Chips and flakes must not reach a slurry pump. They are caught in a level pipe and lifted out through a branch on top, once a week. 50 a year.

Datum: where the axes of pipe and branch cross.
- Pipe: 132 bore. Branch: 92 bore, straight up; its tube reaches down into the pipe, to 43 above the pipe's axis.
- The lid's underside is at 151.5. The part hangs from the lid and comes out with it.
- A fixed seat stands across the pipe, its face 1.5 downstream of the branch's axis. Its opening is 78 wide, begins 39 below the pipe's axis with a half-round foot, and is open at the top.
- Flow: 130 litres a minute of water with fine glass beads, which must pass.
- The narrowest bore downstream is 6.
- The catch must come up with the part, not fall off it.

A flat sheet across the flow is the simplest screen, since the current itself presses it on the seat. It is 88 mm wide, which passes the 92 mm branch and laps the seat's opening by 5 mm each side.

The slots are 4 mm wide, so a compact chip that passes also clears the 6 mm bore downstream; a thin flake may still slip through edgeways. There are 33 of them, each 40 mm long. Together they open about 5200 mm². Even with over two fifths of that up in the branch or behind the seat, the water passes at about 0.7 m/s, so a clean screen hardly throttles the pump.

The foot is folded upstream into a scoop about 40 mm deep, which is to carry the catch up. Its corners are cut back to 36 mm at the tip, or they would foul the round branch. It hangs 46 mm below the axis, where the pipe is still 94 mm wide.

Wet chips could slide off a flat shelf on the way up, so a lip 10 mm high and 2 mm thick stands round the scoop's free edges. It keeps inside their outline, and so passes the branch; it starts past the bend, 2 mm from the screen, and ends level with the foot of the slots. Glass beads would settle behind it and fill the scoop, so seven drains, 2 mm wide, let them out through the scoop's floor with the water. A flake thinner than that can still slip through edgeways.

Heavy chips that sink to the pipe's floor, 20 mm under the scoop, stay there when the part is lifted; a scoop 88 mm wide could hang only 3 mm lower before it touched the pipe. They must be sucked out through the open branch at each weekly emptying, with a wet vacuum cleaner, and so must any flakes that fell through the drains.

Laser cutting makes outline and slots in one go from 2 mm stainless 304, and one fold shapes it. The lip is bent from a strip of the same sheet and welded on from inside, where the weld can't foul the branch, and the top edge is welded to the lid.

The part in CadQuery (millimetres):

```python
"""Strainer screen. Hangs from the lid, and lifts its catch out on its scoop. Its slots are narrower than the narrowest bore downstream.

y points up from the pipe's axis, and z upstream. z = 0 is the sheet's downstream face, which stands 1 mm downstream of the branch's axis.
"""

import cadquery as cq

SHEET = 2  # the sheet's thickness, and the bend's inside radius
SQUEEZED = 2.5
FLANGE_T = 8
BRANCH_TO = 141
SCREEN_W, SCREEN_LOW, SCOOP_L, SCOOP_TIP = 88, 46, 41, 36  # the screen's foot is folded into a scoop
LIP_H = 10  # keeps the catch on the scoop, and ends level with the foot of the slots

side, top = SCREEN_W / 2, BRANCH_TO + FLANGE_T + SQUEEZED

part = (
    cq.Workplane("YZ")
    .moveTo(-SCREEN_LOW, SCOOP_L)
    .lineTo(-SCREEN_LOW, 2 * SHEET)
    .tangentArcPoint((-SCREEN_LOW + 2 * SHEET, 0), relative=False)
    .lineTo(top, 0)
    .lineTo(top, SHEET)
    .lineTo(-SCREEN_LOW + 2 * SHEET, SHEET)
    .tangentArcPoint((-SCREEN_LOW + SHEET, 2 * SHEET), relative=False)
    .lineTo(-SCREEN_LOW + SHEET, SCOOP_L)
    .close()
    .extrude(side, both=True)
)

for hand in (-1, 1):
    corner = (
        cq.Workplane("XZ")
        .polyline([(hand * side, 6 * SHEET), (hand * side, SCOOP_L), (hand * SCOOP_TIP / 2, SCOOP_L)])
        .close()
        .extrude(SCREEN_LOW)
    )
    part = part.cut(corner)

# The lip follows the scoop's free edges, and starts past the bend
scoop_edge = [(side, 6 * SHEET), (SCOOP_TIP / 2, SCOOP_L), (-SCOOP_TIP / 2, SCOOP_L), (-side, 6 * SHEET)]
lip = (
    cq.Workplane("XZ", origin=(0, SHEET - SCREEN_LOW, 0))
    .polyline([(side, 2 * SHEET), *scoop_edge, (-side, 2 * SHEET)])
    .close()
    .extrude(-LIP_H)
)
room = (
    cq.Workplane("XZ", origin=(0, SHEET - SCREEN_LOW, 0))
    .polyline([(side, 0), *scoop_edge, (-side, 0)])
    .close()
    .offset2D(-SHEET)
    .extrude(-LIP_H)
)

# Drains in the scoop's floor, for beads and water
drains = (
    cq.Workplane("XZ")
    .center(0, 20)
    .rarray(7, 1, 7, 1)
    .slot2D(20, 2, 90)
    .extrude(SCREEN_LOW)
)
part = part.union(lip.cut(room)).cut(drains)

slots = (
    cq.Workplane("XY")
    .center(0, 30)
    .rarray(7, 44, 11, 3)
    .slot2D(40, 4, 90)
    .extrude(SHEET)
)

result = part.cut(slots)
```
